Subject: fan-side half of a flexible pin coupling, 40 a year.

It sits on a shaft end 75.08 mm in diameter and 140 mm long, against a 100 mm shoulder with a 2 mm root radius. A key 20 mm wide and 110 mm long, with round ends, stands in the shaft with its top 42 mm from the axis.

Its outer face, flush with the shaft's tip, carries 16 steel pins on a 150 mm circle. Each has a 10 mm shank, 32 mm long, behind a 14 mm shoulder, and is held by an M10 lock nut 16 mm across flats and 11.4 mm high. The other half runs 4 mm away.

Torque is 1,613 Nm at 1,480 rpm, with a factor of 1.5, and each pin is pushed sideways with 1,344 N, 16 mm out from the face. The half stays on the shaft for good.

A permanent joint allows a shrink fit. The bore is ground to 75.00 mm, 0.08 mm under the shaft, and the half goes on hot. The key backs it up: 43 kN on 90 x 4.5 mm is 106 MPa, or 160 MPa with the factor, which C45 carries.

The part is turned from C45 with bore, face and rim in one chucking, so the pin circle runs true. The 120 mm boss leaves 17.6 mm of metal over the keyway. The keyway is 4.9 mm deep and broached right through. A 2.5 mm chamfer at the bore's mouth clears the shaft's root radius, so the half seats on its shoulder.

The flange is 180 mm across and 18 mm thick. With the nut that makes 29.4 mm, so the 32 mm shank reaches through. The holes are reamed to 10 mm to hold the pins without play. Between the boss's 2 mm root fillet and the nuts' corners about 4 mm stays free.

The model, in OpenSCAD:

```openscad
// Fan coupling.

$fn = 96;

SEAT_D = 75; // DIN 748 shaft end 75 x 140, left large for the shrink fit
SEAT_L = 140;
EDGE = 1;
MOUTH = 2.5;
KEY_W = 20;
BOSS_D = 120;
BOSS_R = 2;
FLANGE_D = 180;
PIN_FLANGE_T = 18;
PINS = 16;
PIN_PCD = 150;
PIN_M = 10;
HOLE_EDGE = 0.5;
FAN_BORE = [SEAT_D, KEY_W, 4.9]; // diameter, and width and depth of the DIN 6885 keyway

eps = 0.01;

module half_profile(flange_t, bore) {
    boss_l = SEAT_L - flange_t;
    polygon(concat(
        [
            [bore / 2 + MOUTH, 0],
            [BOSS_D / 2 - EDGE, 0],
            [BOSS_D / 2, EDGE]
        ],
        // fillet between boss and flange
        [for (i = [0 : 24]) let (a = 180 - i * 90 / 24)
            [BOSS_D / 2 + BOSS_R + BOSS_R * cos(a), boss_l - BOSS_R + BOSS_R * sin(a)]],
        [
            [FLANGE_D / 2 - EDGE, boss_l],
            [FLANGE_D / 2, boss_l + EDGE],
            [FLANGE_D / 2, SEAT_L - EDGE],
            [FLANGE_D / 2 - EDGE, SEAT_L],
            [bore / 2, SEAT_L],
            [bore / 2, MOUTH]
        ]
    ));
}

// Through hole with a 90 degree countersink, from the outer face down.
module pin_hole(hole, flange_t) {
    translate([0, 0, -flange_t - 1])
        cylinder(d = hole, h = flange_t + 2);
    translate([0, 0, -HOLE_EDGE])
        cylinder(r1 = hole / 2, r2 = hole / 2 + HOLE_EDGE + eps, h = HOLE_EDGE + eps);
}

// Boss from z = 0, at the shaft's shoulder; outer face, with the pins, at z = SEAT_L.
module coupling_half(flange_t, hole, bore, key_w, keyway_depth) {
    difference() {
        rotate_extrude($fn = 360)
            half_profile(flange_t, bore);

        // keyway
        translate([0, -key_w / 2, -eps])
            cube([bore / 2 + keyway_depth, key_w, SEAT_L + 2 * eps]);

        for (i = [0 : PINS - 1])
            rotate(i * 360 / PINS)
                translate([PIN_PCD / 2, 0, SEAT_L])
                    pin_hole(hole, flange_t);
    }
}

coupling_half(PIN_FLANGE_T, PIN_M, FAN_BORE[0], FAN_BORE[1], FAN_BORE[2]);
```
